This piece forms the floor, back and stiff top edge of a loader bucket, 1,500 a year, and holds wet soil that must not stick in its rear corner. Measured forward (x) and up from the point where the back's outer face, leaning at 72° to the floor, meets the ground, it rests on a 13 mm thick cutting edge bar that starts at x = 728, fits between side plates 1,830 mm apart with 11 mm long locating slots at x = 309 and 607, and carries two steps on a 37.5° slope from (191, 518) to (235, 484). The back must be flat from 250 to 538 mm along its slope for the loader's mount, a separate angle will close the top edge into a box about 100 mm from its sharp corner, and 20 kN presses down on the cutting edge in use. Seven wear bars, 76 × 13 mm, welded lengthwise underneath from x = 70 to 728, and a 6 mm brace that boxes in the rear corner from outside help the floor to carry that load.

One plate does all three jobs, so no seam lies at the floor's root. It is 6 mm S355 of the cold-forming grade, laser cut. The rail flange is folded first and the rear corner then rolled to a 140 mm inside radius, which lets soil roll up and fall out.

The flange runs down at 37.5° to suit the steps and is 110 mm long from its sharp corner. That leaves a 10 mm land for welding the closing angle at 100 mm. The box itself stays open here, so that the brake's punch can get out.

The floor ends at x = 763 and laps the cutting edge by 35 mm. Five slots, 60 × 14 mm, are welded full onto the bar and add to the weld along the floor's front. Tabs 10 mm long stand out 4 mm at each side to locate the side plates.

CAD program (OpenSCAD, mm):

```openscad
// Shell. Floor, round corner, back wall and the top of the rail, from one plate.

$fn = 96;
eps = 0.1;

WIDTH = 1830;  // between the side plates
SHEET = 6;  // plate thickness
SHEET_R = 6;
BACK_ANGLE = 72;
SLOPE = 37.5;  // of the rail's top
CORNER_R = 140;  // inside, between floor and back
FLOOR_END = 763;  // the floor's lap on the cutting edge ends here
CROWN = 524;  // height of the rail's top bend
RAIL_TOP = 110;  // the folded flange, from its sharp corner
// slots that are welded full over the cutting edge
PLUG_L = 60;
PLUG_W = 14;
PLUG_PITCH = 340;
PLUGS = 5;
TAB_L = 10;
TAB_OUT = 4;
FLOOR_TABS = [309, 607];
EDGE_X = 728;
EDGE_T = 13;
ARC_STEPS = 48;  // facets of each bend

function way(angle) = [cos(angle), sin(angle)];

// Side view: the point of the back wall's outer face at height z.
function on_back(z) = [z / tan(BACK_ANGLE), z];

// From a bend's sharp corner to where its radius begins.
function setback(angle, radius) = radius * tan(angle / 2);

function arc(centre, radius, from, to) =
    [for (i = [0:ARC_STEPS]) centre + radius * way(from + (to - from) * i / ARC_STEPS)];

RAIL_BEND = BACK_ANGLE + SLOPE;
SHEET_RO = SHEET_R + SHEET;
CORNER_RO = CORNER_R + SHEET;
RAIL_CORNER = on_back(CROWN - SHEET_RO * (1 - cos(BACK_ANGLE)))
    + way(BACK_ANGLE) * setback(RAIL_BEND, SHEET_RO);

floor_corner = on_back(EDGE_T);
corner_setback = setback(180 - BACK_ANGLE, CORNER_RO);
rail_setback = setback(RAIL_BEND, SHEET_RO);
back_high = RAIL_CORNER - way(BACK_ANGLE) * rail_setback;
rail_end = RAIL_CORNER + way(-SLOPE) * RAIL_TOP;

// centres of the two bends
corner_centre = floor_corner + [corner_setback, CORNER_RO];
rail_centre = back_high + way(BACK_ANGLE - 90) * SHEET_RO;

// from the outer face to the inner one
rail_in = way(-SLOPE - 90) * SHEET;

module profile() {
    polygon(concat(
        // the outer face, from the floor to the end of the flange
        [[FLOOR_END, EDGE_T]],
        arc(corner_centre, CORNER_RO, 270, BACK_ANGLE + 90),
        arc(rail_centre, SHEET_RO, BACK_ANGLE + 90, 90 - SLOPE),
        [rail_end],
        // the inner face, back to the floor
        [rail_end + rail_in],
        arc(rail_centre, SHEET_R, 90 - SLOPE, BACK_ANGLE + 90),
        arc(corner_centre, CORNER_R, BACK_ANGLE + 90, 270),
        [[FLOOR_END, EDGE_T + SHEET]]
    ));
}

module shell() {
    rotate([90, 0, 0])
        linear_extrude(WIDTH, center = true)
            profile();
}

// Strips across the floor that stand out at both sides.
module tabs() {
    for (x = FLOOR_TABS)
        translate([x - TAB_L / 2, -WIDTH / 2 - TAB_OUT, EDGE_T])
            cube([TAB_L, WIDTH + 2 * TAB_OUT, SHEET]);
}

module plugs() {
    for (i = [0:PLUGS - 1])
        translate([(EDGE_X + FLOOR_END) / 2, (i - (PLUGS - 1) / 2) * PLUG_PITCH, EDGE_T - eps])
            linear_extrude(SHEET + 2 * eps)
                hull()
                    for (side = [-1, 1])
                        translate([0, side * (PLUG_L - PLUG_W) / 2])
                            circle(d = PLUG_W);
}

difference() {
    union() {
        shell();
        tabs();
    }
    plugs();
}
```
